Each rear arm of the drone carries a spinning-disc atomiser on a hanger, which is this part.

Take the hanger's top end as zero and measure down. The bracket above has a 30.1 mm bore from 0 to 49 mm. An M4 bolt in a 6 mm steel sleeve crosses it at 37 mm. The atomiser's cap has an M30 x 1.5 inside thread from 161 to 175 mm, where a shoulder with a 25 mm bore stops the hanger. A 4.5 mm supply lead must run down inside, past the sleeve.

The atomiser weighs under 0.85 kg and lands at 2 g, so the pull is about 17 N. Spray drifts over everything, and the drone is hosed every day. Keep it light: it hangs at the end of a long arm. 800 a year.

The lead has to run inside and the bracket's bore is round, so the hanger is a tube: 6061, 30 mm outside, 175 mm long, sawn to length and finished on the lathe.

The thread sets the wall. An M30 x 1.5 thread cuts the outside to about 28.2 mm. With a 2 mm wall the bore is 26 mm, so about 1.1 mm of metal stays under the thread. That is ample for 17 N and leaves something for a knock. The threaded end has a 1 mm chamfer to start it in the cap.

The cross hole is 6.1 mm for the sleeve, so that the bolt clamps on steel and doesn't squeeze the tube. In the 26 mm bore the sleeve leaves 10 mm on either side, and the 4.5 mm lead passes easily. The tube is anodised against the spray, with masking where the coating would spoil a fit.

The model, in build123d:

```python
"""Stalk. Tube with an M30 x 1.5 thread at its lower end. z points up, and the top end, the brief's zero, is at z = -47."""

from collections import namedtuple
from math import radians, sin, tan
from build123d import *

WALL = 2.5
PITCH = {2.5: 0.45, 3: 0.5, 4: 0.7, 5: 0.8, 6: 1, 8: 1.25, 10: 1.5, 12: 1.75}
UP = (0, 0, 1)
RIGHT = (0, -1, 0)
CUT = Mode.SUBTRACT


def outline(points, on=Plane.XY):
    """A sketch through corners (x, y) or (x, y, radius)."""
    runs = []
    for k, p in enumerate(points):
        here, r = Vector(p[:2]), p[2] if len(p) > 2 else 0
        a, b = ((Vector(points[j % len(points)][:2]) - here).normalized() for j in (k - 1, k + 1))
        half = radians(a.get_angle(b)) / 2
        runs.append([here + a * r / tan(half), here + (a + b).normalized() * (r / sin(half) - r), here + b * r / tan(half)] if r else [here])
    edges = [Edge.make_three_point_arc(*run) for run in runs if len(run) == 3]
    edges += [Edge.make_line(a[-1], b[0]) for a, b in zip(runs, runs[1:] + runs[:1]) if (a[-1] - b[0]).length > 1e-5]
    face = Face(Wire(edges))
    return on.location * (face if face.normal_at().Z > 0 else -face)


def spin(profile, mode=Mode.ADD, at=(0, 0, 0), along=UP):
    """Revolves corners (r, z) about an axis."""
    revolve(Plane(at, z_dir=along).location * outline(profile, Plane.XZ), Axis(at, along), mode=mode)


Drilling = namedtuple("Drilling", "at along d depth thread ream sink", defaults=(0, False, 0))


def drill(holes):
    """Cuts a table of holes; threads are plain at the major diameter."""
    tools = []
    for h in holes:
        on = Plane(h.at, z_dir=h.along)
        tools.append(Solid.make_cylinder(h.d / 2, (h.thread or h.depth) + 0.5, on.offset(-0.5)))
        if 0 < h.thread < h.depth:
            tools.append(Solid.make_cylinder((h.d - PITCH[h.d]) / 2, h.depth, on))
        if h.sink:
            tools.append(Solid.make_cone(h.sink / 2, h.d / 2, (h.sink - h.d) / 2, on))
    if tools:
        add(tools, mode=CUT)


MOUNT_FOOT = -40
POD_FLOOR_Z = MOUNT_FOOT - WALL
STALK_D = 30
STALK_WALL = 2
STALK_Z = (POD_FLOOR_Z - 4.5, -222)
STALK_BOLT_Z = -84
STALK_SLEEVE = (4.2, 6, 36)
STALK_HOLES = [Drilling((0, STALK_D / 2, STALK_BOLT_Z), RIGHT, STALK_SLEEVE[1] + 0.1, STALK_D)]

with BuildPart() as stalk:
    spin([(STALK_D / 2 - STALK_WALL, STALK_Z[0]), (STALK_D / 2, STALK_Z[0]), (STALK_D / 2, STALK_Z[1] + 1), (STALK_D / 2 - 1, STALK_Z[1]), (STALK_D / 2 - STALK_WALL, STALK_Z[1])])
    drill(STALK_HOLES)

result = stalk.part
```
